This is the single lifting point of a vehicle that works in sea water: a hoist's hook or a strop pulls up on it with 600 N, and may slide to either end. It is welded to a stainless steel block 60 mm long, 25.4 mm wide and 19.05 mm high. From the block's centre, with x forward and z up, the top face is at z 9.5 and the fore face at x 30; the aft face is taken by a buffer. A transponder stands ahead, its aft side at x 77 and its top at z 16. The opening must pass a hook of 45 x 60 mm. One per vehicle, 300 a year.

One rod, bent into a loop and welded at both ends, has no joint that can open. Stainless steel 316 suits the block and the sea.

The rod is 12.7 mm thick and bent to a 19 mm radius on its centre line. It rises from the block's top face at x -12, bends over at z 73, slopes down to the fore leg at x 69, comes down there, and runs back into the block's fore face. The opening is 68 mm long and about 52 mm high at its lowest, ahead of the block.

The worst case is a hook at the fore corner with no help from the aft leg. Then 600 N acts 39 mm ahead of the fore weld: 23.4 N m on a section modulus of 201 mm³, or 116 MPa. Annealed 316 yields at about 205 MPa.

Bringing the fore leg back to the end face makes the loop longer than the block itself. It ends at x 75.4, only 1.6 mm from the transponder, so the bend needs a gauge.

CAD program (OpenSCAD, mm):

```openscad
// Handle.

$fn = 96;

BLOCK_L = 60;
BLOCK_H = 19.05;
LOOP_D = 12.7;
LOOP_BEND = 19;
LOOP_CORNERS = [[-12, BLOCK_H / 2], [-12, 77], [69, 62], [69, 0], [BLOCK_L / 2, 0]];

BEND_STEPS = $fn / 2;

function unit(v) = v / norm(v);
function heading(v) = atan2(v[1], v[0]);
function right_of(h) = [sin(h), -cos(h)];

// Clockwise bend at corner p between a and b, as [point, heading] stations
function bend(a, p, b, r) =
    let (
        u = unit(p - a),
        v = unit(b - p),
        turn = acos(u * v),
        h = heading(u),
        centre = p - u * r * tan(turn / 2) + r * right_of(h)
    )
    [for (k = [0 : BEND_STEPS])
        let (hk = h - turn * k / BEND_STEPS)
        [centre - r * right_of(hk), hk]];

// Round bar along stations in the XZ plane
module bar(stations, d) {
    n = $fn;
    last = len(stations) - 1;
    points = [
        for (s = stations, j = [0 : n - 1])
            let (
                a = 360 * j / n,
                q = s[0] + d / 2 * cos(a) * right_of(s[1])
            )
            [q[0], d / 2 * sin(a), q[1]]
    ];
    faces = concat(
        [[for (j = [0 : n - 1]) j]],
        [for (i = [0 : last - 1], j = [0 : n - 1])
            let (k = (j + 1) % n)
            [i * n + j, (i + 1) * n + j, (i + 1) * n + k, i * n + k]],
        [[for (j = [n - 1 : -1 : 0]) last * n + j]]
    );
    polyhedron(points = points, faces = faces, convexity = 4);
}

module handle() {
    c = LOOP_CORNERS;
    e = len(c) - 1;
    path = concat(
        [[c[0], heading(c[1] - c[0])]],
        [for (i = [1 : e - 1]) each bend(c[i - 1], c[i], c[i + 1], LOOP_BEND)],
        [[c[e], heading(c[e] - c[e - 1])]]
    );
    bar(path, LOOP_D);
}

handle();
```
